At the bottom of a clamp arm, this part carries the pivot of a tilting jaw. Heights count from the pivot axis, depths from the face toward the jaw.
A 35 mm square tube ends 53 mm above the axis. The 16 mm pivot pin runs in two bushes, 22 mm outside, with 13 mm bodies and 28 × 3 mm flanges. 31.5 mm disc springs sit outside the outer flange, and their stack ends at depth 34.3. A 40 mm friction ring lies on the jaw-side face. An M10 × 1 index plunger, with 17 mm of thread and a 5 mm pin, stands 34 mm up and 32 mm to the front; its pin locks into a 4 mm jaw plate that starts 10 mm beyond the face. An 8 mm dowel, 32 mm up, stops the tilt. The pivot needs greasing from the front. Loads are 495 N along the pin and 125 N down. Twelve a year.

Pivot, plunger and stop pin must agree in position, so all three sit in one block, milled from S355 in three set-ups and welded to the tube. The body is 35 mm square in plan and reaches 20 mm below the axis, to the friction ring's edge.

The 22 mm bore takes a bush from each side. A recess 32.4 mm wide and 8 mm deep sinks the outer flange and the springs. It leaves walls of only 1.3 mm, but the springs press on the floor, not on these.

The plunger's lug is 8 mm thick. The thread then ends 9 mm beyond the face, 1 mm short of the jaw plate, and the 5 mm pin passes just through it.

A thicker lug in front takes an M8 × 1 grease nipple. Its 3 mm passage enters the bore at depth 13.5, in the 1 mm gap between the bushes, so grease reaches both.

The model, in OpenSCAD:

```openscad
// Left foot. The pivot is the z axis, which starts at the jaw-side face and runs away from the jaw; x is up, and the front lies toward -y.

$fn = 96;
eps = 0.01;

ARM = 35;
FOOT_TOP = 53;
FOOT_LOW = 20;
NIPPLE_LUG = 32;
NIPPLE_LUG_T = 22;
NIPPLE_Z = 13.5;
INDEX_LUG_T = 8;
INDEX_AT = [34, 32];
PIVOT_SEAT = 22;
FOOT_RECESS_D = 32.4;
FOOT_RECESS_H = 8;
TILT_PIN_HOLE = 7.97;
TILT_PIN_R = 32;
TILT_PIN_SEAT = 14.5;

lug_end = 16;
corner_r = 5.5;
pivot_chamfer = 0.5;

// Rounds the inner corners only.
module fillet_inner(r) {
    offset(r = -r) offset(delta = r) children();
}

// Rounds the outer corners only.
module round_outer(r) {
    offset(r = r) offset(delta = -r) children();
}

module arm_outline() {
    translate([-FOOT_LOW, -ARM / 2]) square([FOOT_LOW + FOOT_TOP, ARM]);
}

module nipple_lug_outline() {
    arm_outline();
    translate([-FOOT_LOW, 0]) square([FOOT_LOW + lug_end, NIPPLE_LUG]);
}

module index_lug_outline() {
    tip = INDEX_AT + [-7, 10];
    slope = tip - [lug_end, NIPPLE_LUG];
    root = tip - 3 * slope;  // inside the nipple lug
    round_outer(corner_r)
        polygon([
            root,
            tip,
            INDEX_AT + [10, 10],
            [INDEX_AT.x + 10, 0],
            [root.x, 0]
        ]);
}

module body() {
    linear_extrude(ARM) arm_outline();
    linear_extrude(NIPPLE_LUG_T)
        fillet_inner(corner_r) nipple_lug_outline();
    linear_extrude(INDEX_LUG_T)
        fillet_inner(corner_r) {
            nipple_lug_outline();
            index_lug_outline();
        }
}

// Pivot seat with chamfered ends, and the recess above it.
module pivot_bore() {
    r = PIVOT_SEAT / 2;
    c = pivot_chamfer;
    floor_z = ARM - FOOT_RECESS_H;
    rotate_extrude()
        polygon([
            [0, -eps],
            [r + c + eps, -eps],
            [r, c],
            [r, floor_z - c],
            [r + c, floor_z],
            [FOOT_RECESS_D / 2, floor_z],
            [FOOT_RECESS_D / 2, ARM + eps],
            [0, ARM + eps]
        ]);
}

module hole(d, depth) {
    translate([0, 0, -eps]) cylinder(h = depth + eps, d = d);
}

// Tapped to depth; the core hole goes two and a half pitches deeper.
module blind_thread(d, depth, pitch) {
    hole(d, depth);
    hole(d - pitch, depth + 2.5 * pitch);
}

// Blind, with the drill's point.
module pin_hole(d, depth) {
    rotate_extrude()
        polygon([
            [0, -eps],
            [d / 2, -eps],
            [d / 2, depth],
            [0, depth + 0.3 * d]
        ]);
}

mirror([0, 1, 0])
difference() {
    body();
    pivot_bore();
    translate([INDEX_AT.x, INDEX_AT.y, 0]) hole(10, INDEX_LUG_T + eps);
    translate([TILT_PIN_R, 0, 0]) pin_hole(TILT_PIN_HOLE, TILT_PIN_SEAT);
    translate([0, NIPPLE_LUG, NIPPLE_Z]) rotate([90, 0, 0]) {
        blind_thread(8, 8, 1);
        hole(3, NIPPLE_LUG);
    }
}
```
